Each front caster of a robotic mower needs an arm that joins its wheel to the swivel bearings, 40,000 a year, in wet grass and mud. With the origin on the ground under the swivel axis and z up, two 8 × 22 × 7 bearings sit in a tower from z 108 to 143. The wheel is 80 mm across and 26 mm wide, runs on two more bearings with 8 mm bores, and must be centred on the swivel axis sideways, with its level axle at z 40 and 20 mm behind that axis. It swivels all the way round, and in a bad landing one caster takes the whole weight, 100 N.

All four bearings have 8 mm bores, so one 8 mm rod can be swivel pin, arm and axle at once. Stainless 304 needs no coating in wet grass. The rod is threaded at both ends and bent three times at a 12 mm radius, with no welded fork.

It passes the wheel on one side only, with its centre 32 mm from the wheel's middle. That leaves 15 mm between rod and wheel for grass to fall out, and the wheel slides on from the free end. The first bend begins just below z 103, so a 4 mm collar under the tower still sits on straight rod. The rod has no shoulder of its own, so this collar is welded to it and carries the load into the lower bearing's inner ring. A second one, welded on between the wheel and the last bend, keeps the wheel centred. Both ends stand 15 mm beyond their bearings for a collar and an M8 lock nut.

With 100 N on the wheel the worst bending is at the middle bend: 100 × 34 mm / 50 mm³ = 68 MPa, well below the steel's yield of about 200 MPa.

The part in build123d (millimetres):

```python
"""Caster arm."""

from build123d import *

CASTER_R = 40
CASTER_W = 26
TRAIL = 20
TOWER_Z = (108, 143)
ROD_D = 8
ROD_BEND = 12
ROD_OFFSET = 32
ROD_KNEES = (96, 76)
COLLAR = (12, 4)


def rod_corners():
    """The caster arm's centre line, about the swivel axis."""
    stack = COLLAR[1] + 11
    return [(0, 0, TOWER_Z[1] + stack), (0, 0, ROD_KNEES[0]), (ROD_OFFSET, 0.4 * TRAIL, ROD_KNEES[1]), (ROD_OFFSET, TRAIL, CASTER_R), (-CASTER_W / 2 - stack, TRAIL, CASTER_R)]


with BuildPart() as arm:
    with BuildLine() as path:
        FilletPolyline(*rod_corners(), radius=ROD_BEND)
    with BuildSketch(Plane.XY.offset(rod_corners()[0][2])):
        Circle(ROD_D / 2)
    sweep(path=path.wire())

result = arm.part
```
